When a breaker trips, two links of its toggle have to be knocked back across dead centre. They carry rounded humps, which are dragged under a fixed bar. The same bar is the toggle's rest while the breaker is closed.

- Two parallel steel plates, 4 mm thick and 50 mm apart, with 8 mm holes in line.
- The humps have a 10 mm radius and are 4 mm wide, 4.2 to 8.2 mm to each side of the middle. At rest their centres lie 16.05 mm from the holes' axis.
- Load: about 200 N at rest, and an estimated 850 N at a fault's peak, shared by both humps; they slide under load at each trip.
- The bar must not shift endwise. The second plate goes on last.
- 10,000 operations; 3,000 a year.

The humps leave 6.05 mm to the axis, so the working body is a 12 mm round with 0.05 mm to spare. It would not pass the 8 mm holes, and that is useful: I turn a 7.97 mm spigot on each end, and the shoulders, 50 mm apart, trap the bar as the second plate closes. No clip or screw is needed, and the spigots end flush with the plates.

Bending is small. Each plate takes 425 N at 18.8 mm from a hump, or 8 Nm, which is 47 MPa in the body. Wear decides the material, because narrow humps rub along the same two lines every time. I take 42CrMo4 bright bar and harden it to about 50 HRC; phosphate holds the grease. The body stays at the bar's own diameter, so only the ends are turned.

CAD program (CadQuery, mm):

```python
"""Kicker."""

import cadquery as cq

PRESS = 0.03  # the spigots are turned so much under their holes
PLATE_IN = 25
PLATE_OUT = 29
PIN_D = 8
KICKER_D = 12


def make_kicker():
    edge = 0.4
    spigot_d = PIN_D - PRESS
    kicker = (  # its spigots sit in the plates
        cq.Workplane("YZ", origin=(-PLATE_OUT, 0, 0))
        .circle(spigot_d / 2)
        .extrude(2 * PLATE_OUT)
        .faces("<X or >X")
        .edges()
        .chamfer(edge)
    )
    body = cq.Workplane("YZ").circle(KICKER_D / 2).extrude(PLATE_IN, both=True)
    return kicker.union(body)


result = make_kicker()
```
